Design the holder that keeps a glass titration cell upright over a magnetic stirrer and lifts it when needed. Datum: the stirrer's axis at deck level; y runs back.

- Cell: 70 ± 1.2 mm across, straight-sided from 9 to 74 mm above the deck, liquid up to 46 mm. It goes in and out at the front by hand. A 70 mm cell must centre itself on the axis.
- Support: an upright 10 mm steel rod at y 79. The holder slides and swings on it and is locked by a knob screw, M5 with 12 mm of thread, from the right.
- Two sponge pads are available for the grip, each 12 mm high, 10 mm long and 6 mm thick, 140 kPa at 25 % squeeze.
- Lifted mass: 0.6 kg.
- A housing stands 65 mm to the left of the axis.
- Methanol splashes. 1,000 a year.

The cell leaves at the front, so the holder is an open fork. Its throat has a 36 mm radius, set so that a 70 mm cell touching it stands on the axis. Something must keep the glass there: each jaw has a pocket for a pad, 7.5 mm ahead of the axis. Pressing ahead of the glass's widest point, the pads push it back towards the throat, but only at a slope of 7.5 in 34.2, or 0.22. The lift below needs more friction than that from the same pads, so a cell left short of the throat stays there and doesn't centre itself. The fork as drawn misses that need. To meet it, each pad must give way to a sprung rubber roller on an upright pin, in a wider jaw: it rolls as the glass goes back, yet grips it in the lift. At 20 N each, two rollers in the pads' place push the glass back with 40 × 7.5/35 = 8.6 N, and its drag on the deck is less than its weight of 5.9 N. Until then the cell must be pushed in by hand until it touches the throat, with a small turn to and fro that frees it from the pads' drag.

The pockets are 2.4 mm deep, which squeezes the pads to 4.2 mm on a 70 mm cell, about 20 N each. On the smallest glass the pair gives about 23 N, and lifting 5.9 N then needs a friction coefficient of 0.26.

Acetal slides well on steel and stands methanol. The flat shape is routed from 15 mm plate. The tail is 30 mm wide, which gives the M5 thread 10 mm, two diameters. With 15 mm on the rod and the cell 79 mm away, the fork jams if lifted at the cell, so it is moved by the tail.

CAD program (build123d, mm):

```python
"""Clamp fork.

x and y run from the stirrer's axis, z from the fork's underside, which is 52 mm above the deck while the cell stands there.
CELL_Y and ROD_Y are counted from the stirrer's front edge; only their difference, 79, is used.
"""

from build123d import *

CELL_Y, ROD_Y = 75, 154
FORK_T = 15
FORK_W = 80
FORK_TIP = 15
FORK_SHOULDER = 16
FORK_BORE = 72
BLOCK_W, BLOCK_FRONT, BLOCK_REAR, ROD_BORE = 30, 66, 92, 10.1  # the fork's tail
LINER_Y = -7.5
POCKET_H, POCKET_DEEP, POCKET_FLAT, POCKET_R = 11, 2.4, 3, 5.5  # the pad is pressed in edgewise, between the pocket's round ends
KNOB_THREAD = 5
VESSEL_R = 35
UP = (Align.CENTER, Align.CENTER, Align.MIN)
DOWN = (Align.CENTER, Align.CENTER, Align.MAX)
POCKET_X = FORK_BORE / 2 + POCKET_DEEP


def outline(plane, points):
    """A closed sketch through the points."""
    with BuildSketch(plane) as sketch:
        with BuildLine():
            Polyline(*points, close=True)
        make_face()
    return sketch.sketch


def both_sides(plane, half):
    """A sketch that is the same left and right, from its right half."""
    return outline(plane, [*half, *[(-x, y) for x, y in reversed(half)]])


def fork_outline():
    half, block = FORK_W / 2, BLOCK_W / 2
    with BuildSketch() as fork:
        add(both_sides(Plane.XY, [(half, -FORK_TIP), (half, FORK_SHOULDER), (block, BLOCK_FRONT), (block, BLOCK_REAR)]))
        fillet([v for v in fork.vertices() if v.Y > 0], 7)
        SlotCenterPoint((0, -FORK_TIP), (0, VESSEL_R - FORK_BORE / 2), FORK_BORE, mode=Mode.SUBTRACT)  # its throat sets the cell over the rotor
        fillet([v for v in fork.vertices() if v.Y < 1 - FORK_TIP], 1)
    return fork.sketch


def liner_seat():
    with BuildSketch() as seat:
        with Locations(*[(side * (POCKET_X - POCKET_R), LINER_Y) for side in (-1, 1)]):
            SlotCenterToCenter(POCKET_FLAT, 2 * POCKET_R, rotation=90)
    return seat.sketch


with BuildPart() as fork:
    extrude(fork_outline(), FORK_T, dir=(0, 0, 1))
    extrude(Pos(0, 0, FORK_T / 2) * liner_seat(), POCKET_H / 2, both=True, mode=Mode.SUBTRACT)
    with Locations((0, ROD_Y - CELL_Y)):
        Cylinder(ROD_BORE / 2, FORK_T, align=UP, mode=Mode.SUBTRACT)
    with Locations(Location((BLOCK_W / 2, ROD_Y - CELL_Y, FORK_T / 2), (0, 90, 0))):
        Cylinder(KNOB_THREAD / 2, BLOCK_W / 2, align=DOWN, mode=Mode.SUBTRACT)  # M5, two diameters long

result = fork.part
```
